A bench robot draws samples from glass tubes and pushes solvents through capped sorbent cartridges with a row of four hollow needles, so 400 are needed a year. Measured from the underside of the moving holder, the needle's top enters a flat-bottomed port 7 mm deep, with a fitting for 2.5 mm tube and a 1.5 mm passage behind it; its lower end carries a separate solid cone, 2.5 mm wide and 1.2 mm long, which must clear a tube floor 266.8 mm down at the lowest working position, while liquid is drawn from within 3 mm of that floor. The cone opens a cap's soft 2.3 mm lip with up to 10 N of thrust, when a 2.7 mm guide steadies the needle 228 mm down, and the needle then passes 50 ml/min at up to 10 bar of water, methanol, acetonitrile, hexane or dichloromethane.

The needle has to reach almost to a tube's floor and still push through a tight lip. I cut it from drawn 316L tube, which withstands these solvents and can be welded to the cone.

- **Diameters:** 2.5 mm outside suits the fitting and seals in the 2.3 mm lip. The 1.5 mm bore continues the holder's passage without a step.
- **Length:** 272 mm puts 7 mm in the port and 265 mm below it. With the cone that makes 266.2 mm, 0.6 mm clear of the glass.
- **Openings:** the cone closes the end, so one 0.8 mm drilling crosses both walls. Its centre is 0.8 mm above the tube's end, 2.6 mm from the floor. The two openings total 1.0 mm², so 50 ml/min leaves at about 0.8 m/s.
- **Buckling:** taken as pinned at both ends over 228 mm, it holds π² x 193,000 x 1.67 / 228² = 61 N, six times the thrust.

CAD program (FreeCAD, mm):

```python
"""Needle. z = 0 is the tube's lower end, and z points up; the holder's underside is at z = 265."""

import FreeCAD as App
import Part
from FreeCAD import Vector

NEEDLE_D = 2.5
NEEDLE_BORE = 1.5
NEEDLE_L = 272
OPENING_Z = 0.8

needle = Part.makeCylinder(NEEDLE_D / 2, NEEDLE_L)
needle = needle.cut(Part.makeCylinder(NEEDLE_BORE / 2, NEEDLE_L))
needle = needle.cut(Part.makeCylinder(0.8 / 2, 2 * NEEDLE_D, Vector(-NEEDLE_D, 0, OPENING_Z), Vector(1, 0, 0)))  # side opening

result = needle
Part.show(result)
```
